- Turns the motion of a level pinion into that of flat gears, in a toy's gearbox.
- Datum: top of a 6 mm thrust boss, on the axis of an upright 2 mm steel pin.
- Above: a cover boss at height 9.9.
- Input: pinion, 10 teeth, module 0.8, axis level at height 11.1 and crossing the pin's axis. Its teeth lie between 7.0 and 11.3 mm from that axis. A larger wheel turns beyond 11.3 mm and reaches down to height 0.8.
- Output: flat gear, module 1, from height 0 to 3.7. It has 20 teeth at 18 mm centres, or 16 teeth at 16 mm.
- Reduction from the pinion: 2.4:1.
- Load: up to 0.22 N m, either way, when the clutch slips.
- Greased, indoors.
- 200,000 a year, four per product.

Both gears turn together, so one acetal moulding carries both sets of teeth and no joint has to pass the 0.22 N m. Acetal also runs well on a greased steel pin.

The ratio asks for 24 face teeth. They stand on a flange at height 6.1 and reach from 9.3 to 10.8 mm radius, inside the pinion's length. Their pressure angle grows outward to suit the pinion. The flange stops at 11 mm, 0.3 mm short of the larger wheel.

Both centre distances give 16 teeth for the lower gear. These run up to height 3.9, where the flange starts, so it passes 0.2 mm over the mating gear.

A slim hub carries the 2.12 mm bore up to 9.6 mm. The long bearing keeps the crown from tilting under its off-centre tooth load, and leaves 0.3 mm of end float. A ring-shaped recess from below thins the middle.

The part in FreeCAD (millimetres):

```python
"""Deck crown."""

import math
import FreeCAD as App
import Part
from FreeCAD import Vector

draft = 0.6
wall = 1.8
axle_run_d = 2.12
lead_in = 0.3
hub_d = 5.4
pressure_angle, addendum, dedendum = 20, 0.9, 1.2
fine, coarse = 0.8, 1  # modules: face teeth and their pinion; flat gears
backlash = 0.22
pinion_z = 10
wheel_z = 24
crown_spur_z = 16
flat_gear_w = 3.7
output_z = 26.5
gear_z = 15.4
deck_crown_back = flat_gear_w + 0.2
hub_top = 25

UP = Vector(0, 0, 1)
DOWN = Vector(0, 0, -1)


def polar(r, angle):
    return Vector(r * math.cos(math.radians(angle)), r * math.sin(math.radians(angle)), 0)


def involute(angle):
    return math.tan(angle) - angle


def teeth(z, m):
    """An involute gear with a tooth on +X."""
    r, slant = m * z / 2, math.radians(pressure_angle)
    base = r * math.cos(slant)
    tip, root = r + addendum * m, r - dedendum * m
    thick = math.pi * m / 2 - backlash

    def at(q, s, k):
        half = thick / (2 * r) + involute(slant) - involute(math.acos(min(base / q, 1)))
        return polar(q, 360 * k / z + s * math.degrees(half))

    edges = []
    for k in range(z):
        middle = (base + tip) / 2
        edges += [
            Part.LineSegment(at(root, -1, k), at(base, -1, k)).toShape(),
            Part.Arc(at(base, -1, k), at(middle, -1, k), at(tip, -1, k)).toShape(),
            Part.LineSegment(at(tip, -1, k), at(tip, 1, k)).toShape(),
            Part.Arc(at(tip, 1, k), at(middle, 1, k), at(base, 1, k)).toShape(),
            Part.LineSegment(at(base, 1, k), at(root, 1, k)).toShape(),
            Part.LineSegment(at(root, 1, k), at(root, -1, (k + 1) % z)).toShape(),
        ]
    return Part.Face(Part.Wire(edges))


def taper(length):
    return 2 * abs(length) * math.tan(math.radians(draft))


def crown_teeth(z, mate, m, root, reach):
    """Face teeth that stand on the level root, with one on +X. Their pressure angle grows outward, as the mating pinion's does."""
    r, slant, sections = m * z / 2, math.radians(pressure_angle), []
    for x in (r - 0.4 * m, r + reach * m):
        rolling, angle = m * mate * x / (2 * r), math.acos(math.cos(slant) * r / x)
        half = math.pi * x / z - rolling * (math.pi / (2 * mate) + involute(slant) - involute(angle)) - backlash / 2
        flank = [(half - (h - m * (mate / 2 + dedendum) + rolling) * math.tan(angle), root + h) for h in (-0.2, 2 * m)]
        points = [Vector(x, s * y, h) for s in (1, -1) for y, h in flank[::s]]
        sections.append(Part.makePolygon(points + points[:1]))
    tooth = Part.makeLoft(sections, True, True)
    return [tooth.rotated(Vector(0, 0, 0), UP, 360 * k / z) for k in range(z)]


def make_deck_crown():
    face = output_z - fine * (pinion_z / 2 + dedendum) - gear_z
    top = hub_top - gear_z

    part = teeth(crown_spur_z, coarse).extrude(Vector(0, 0, deck_crown_back))
    part = part.fuse(Part.makeCylinder((fine * wheel_z + 2.8) / 2, face - deck_crown_back, Vector(0, 0, deck_crown_back)))

    # True to size at the mouth, and drafted toward the floor.
    floor = face - wall
    pocket = Part.makeCone(10.6 / 2, (10.6 - taper(floor)) / 2, floor)
    pocket = pocket.cut(Part.makeCone(hub_d / 2, (hub_d + taper(floor)) / 2, floor))
    part = part.cut(pocket)

    part = part.multiFuse(crown_teeth(wheel_z, pinion_z, fine, face, 1.5))

    # The long bearing of a gear that turns on an upright pin.
    tip_d = hub_d - 0.6
    part = part.fuse(Part.makeCone((tip_d + taper(top - face)) / 2, tip_d / 2, top - face, Vector(0, 0, face)))
    part = part.cut(Part.makeCylinder(axle_run_d / 2, top))
    # A 45 degree lead-in at the mouth of the hole.
    part = part.cut(Part.makeCone(axle_run_d / 2 + lead_in, axle_run_d / 2 - 0.1, lead_in + 0.1, Vector(0, 0, top), DOWN))
    return part.removeSplitter()


result = make_deck_crown()
Part.show(result)
```
